- Job: keeps a drive's closing lever shut, and frees it when a finger presses the right end.
- Datum: the button's pivot axis, a 1.55 mm upright pin; x right, y to the rear.
- Lever: ends at x = -2.8. Its locking arm, 2.8 mm high, reaches to x = -1.05 and pulls forward with 3.4 N at about y = -4.2. In closing, the arm arrives from the front and must push the button aside.
- Frame: channel about 5.0 mm high at the pivot; a stop face at y = 1.1 from x = -4.2 to -2.4; a second stop after 14 degrees of press.
- Spring: 2.5 mm outside, 1.6 inside, its end centred at (3.6, -2.3), pushing back from 40 degrees between right and rear.
- Shield fingers, 3.6 mm wide at x = 3.6, end close behind the face, above and below.
- Front face flush with the lever's at y = -5.3; room to x = 11.3 and 7.6 mm of height.
- Finger force 3 to 10 N, indoors in a server. 200,000 a year.

A small load and many features in one plan suit an injection moulding in PC-ABS V0, drawn along the pivot. A slide forms the face.

The face plate is 2 mm thick, 7.4 mm high and ends at x = 9.8, where 14 degrees of press gives 2.4 mm of travel. Its left edge is the lip, at x = -1.8, so it overlaps the lever's arm by 0.75 mm. The press moves the lip 1.05 mm to the right, which clears the arm. The lip's front flank slants by 17 degrees, so the arriving arm rocks the button.

The catch face is slanted too. The arm's pull then passes within 0.6 mm of the pivot and hardly turns the button.

A stop arm, 1.1 mm thick, lands on the frame's face at rest. The hub is 4.6 mm high with a 1.75 mm bore. A tapered 1.4 mm post centres the spring. A notch across the back of the face plate, 4.2 mm wide and 0.7 mm deep, clears the finger tips above and below the web.

The part in FreeCAD (millimetres):

```python
"""Latch button. Sizes run from the middle of the drive's front face, so the pivot's axis stands at x = 28.6, y = -3.7; z = 0 is the button's mid-height."""

import FreeCAD as App
import Part
from FreeCAD import Vector
from math import cos, degrees, radians, sin, sqrt, tan

DRIVE_W = 76
PLAY = 0.1  # a side, round cast and moulded pieces
RAIL_T = 1.8
DRAFT = 1.5
INNER = DRIVE_W / 2
OUTER = INNER + PLAY + RAIL_T
BUTTON_PIN = (28.6, -3.7)
FACE, FACE_T, FACE_H, FACE_BEVEL = -9, 2, 7.4, 0.8
FACE_BACK = FACE + FACE_T
LEVER_X, BUTTON_X = (-40.4, 25.8), (26.8, 38.4)
LIP_Y, LIP_RAMP, CATCH, CATCH_SLOPE, TIP_ROOM = -7.8, 17, 0.85, 0.3, 0.7
BUTTON_BORE_D, BUTTON_HUB_R, BUTTON_HUB_H, WEB_H, STOP_REACH, STOP_T = 1.75, 2, 4.6, 2.4, 3.8, 1.1
SPRING_SLANT = 40
POST_D = 1.4
POST_L = 1.2
SPRING_WAY = Vector(cos(radians(SPRING_SLANT)), sin(radians(SPRING_SLANT)), 0)
BUTTON_SEAT = Vector(32.2, -6, 0)
FINGER_W = 3.6
FINGER_PITCH = 9.2
FINGER_COUNT = 8
FINGERS = [(i - (FINGER_COUNT - 1) / 2) * FINGER_PITCH for i in range(FINGER_COUNT)]
SLIT = 0.3
UP = Vector(0, 0, 1)


def face_bar(x0, x1):
    """The bevelled front plate that lever and button share."""
    inset = FACE_T * tan(radians(DRAFT))
    middle = (x0 + x1) / 2
    bar = Part.makeWedge(
        x0 + inset, FACE, -FACE_H / 2 + inset, -FACE_H / 2, x0,
        x1 - inset, FACE_BACK, FACE_H / 2 - inset, FACE_H / 2, x1,
    )
    long_front = [
        e for e in bar.Edges
        if e.CenterOfMass.y < FACE + 1e-4 and abs(e.CenterOfMass.x - middle) < 1e-4
    ]
    bar = bar.makeChamfer(FACE_BEVEL, long_front)
    ends = [
        e for e in bar.Edges
        if e.CenterOfMass.y < FACE_BACK - 1e-4 and abs(e.CenterOfMass.x - middle) > 1
    ]
    return bar.makeFillet(0.4, ends)


def drafted(outline, height, taper=1):
    """A prism both ways from the outline, its inner corners rounded above and sharp below."""
    inset = height * tan(radians(taper))
    rise = UP * height
    edges = outline.OrderedEdges  # counterclockwise
    walls, tops = [], []

    # upper ends of the walls at each corner, with a cone round each inner corner
    for i, edge in enumerate(edges):
        before = edges[i - 1]
        corner = edge.valueAt(edge.FirstParameter)
        n0 = UP.cross(before.tangentAt(before.LastParameter))
        n1 = UP.cross(edge.tangentAt(edge.FirstParameter))
        if n0.cross(n1).z < 0:
            top0 = corner + n0 * inset + rise
            top1 = corner + n1 * inset + rise
            walls.append(Part.makeLine(corner, top1).revolve(corner, UP, degrees(n0.getAngle(n1))))
        else:
            top0 = top1 = corner + (n0 + n1) * (inset / (1 + n0.dot(n1))) + rise
        tops.append((top0, top1))

    # one wall on each edge
    for i, edge in enumerate(edges):
        start, end = edge.valueAt(edge.FirstParameter), edge.valueAt(edge.LastParameter)
        start_top, end_top = tops[i][1], tops[(i + 1) % len(edges)][0]
        if isinstance(edge.Curve, Part.Circle):
            sweep = degrees(edge.Length / edge.Curve.Radius)
            walls.append(Part.makeLine(start, start_top).revolve(edge.Curve.Center, UP, sweep))
        else:
            walls.append(Part.Face(Part.makePolygon([start, end, end_top, start_top, start])))

    rim = [
        e for wall in walls for e in wall.Edges
        if all(abs(v.Z - height) < 1e-6 for v in e.Vertexes)
    ]
    lid = Part.Face(Part.Wire(Part.sortEdges(rim)[0]))
    above = Part.Solid(Part.makeShell(walls + [lid, Part.Face(outline)]))

    foot = outline.makeOffset2D(-inset, 2).Wires[0].translated(-rise)
    below = Part.makeLoft([outline, foot], True)
    return above.fuse(below)


def catch_at(x):
    """The point at x on the slanted face where the button's lip holds the lever's arm."""
    return Vector(x, LIP_Y - CATCH_SLOPE * (x - BUTTON_X[0]), 0)


notch, lip = BUTTON_X[0] + CATCH + 0.3, catch_at(BUTTON_X[0])
ramp = lip + Vector(FACE_T * sin(radians(LIP_RAMP)), -FACE_T * cos(radians(LIP_RAMP)), 0)
seat = [BUTTON_SEAT + Vector(-SPRING_WAY.y, SPRING_WAY.x, 0) * d for d in (-1.5, 1.3)]

# the plate's plan: a ramp up to the lip that holds the lever's arm, and room for the tips of the last fingers
room = FINGER_W / 2 + SLIT
plan = Part.makePolygon([
    lip,
    ramp,
    Vector(OUTER, ramp.y, 0),
    Vector(OUTER, FACE_BACK, 0),
    Vector(FINGERS[-1] + room, FACE_BACK, 0),
    Vector(FINGERS[-1] + room, FACE_BACK - TIP_ROOM, 0),
    Vector(FINGERS[-1] - room, FACE_BACK - TIP_ROOM, 0),
    Vector(FINGERS[-1] - room, FACE_BACK, 0),
    Vector(notch, FACE_BACK, 0),
    catch_at(notch),
    lip,
])
plate = face_bar(LEVER_X[1], BUTTON_X[1]).common(drafted(plan, FACE_H / 2 + PLAY))

# web with the spring seat, hub with the stop arm, and spring post
pin_x, pin_y = BUTTON_PIN
web = Part.Face(Part.makePolygon([
    Vector(notch, LIP_Y, 0),
    Vector(seat[0].x, LIP_Y, 0),
    *seat,
    Vector(pin_x, pin_y, 0),
    Vector(notch, pin_y, 0),
    Vector(notch, LIP_Y, 0),
])).extrude(UP * WEB_H).translated(UP * (-WEB_H / 2))

stop_start = Vector(pin_x - STOP_REACH, pin_y, 0)
stop_end = Vector(pin_x - STOP_REACH, pin_y + STOP_T, 0)
arc_start = Vector(pin_x - BUTTON_HUB_R, pin_y, 0)
arc_end = Vector(pin_x - sqrt(BUTTON_HUB_R**2 - STOP_T**2), pin_y + STOP_T, 0)
hub = Part.Wire([
    Part.makeLine(stop_start, arc_start),
    Part.Arc(arc_start, Vector(pin_x + BUTTON_HUB_R, pin_y, 0), arc_end).toShape(),
    Part.makeLine(arc_end, stop_end),
    Part.makeLine(stop_end, stop_start),
])
post = Part.makeCone(POST_D / 2, POST_D / 2 - 0.2, POST_L, BUTTON_SEAT, SPRING_WAY)
bore = Part.makeCylinder(BUTTON_BORE_D / 2, 2 * FACE_H, Vector(pin_x, pin_y, -FACE_H))

result = (
    plate
    .fuse(web)
    .fuse(drafted(hub, BUTTON_HUB_H / 2))
    .fuse(post)
    .cut(bore)
    .removeSplitter()
)
Part.show(result)
```
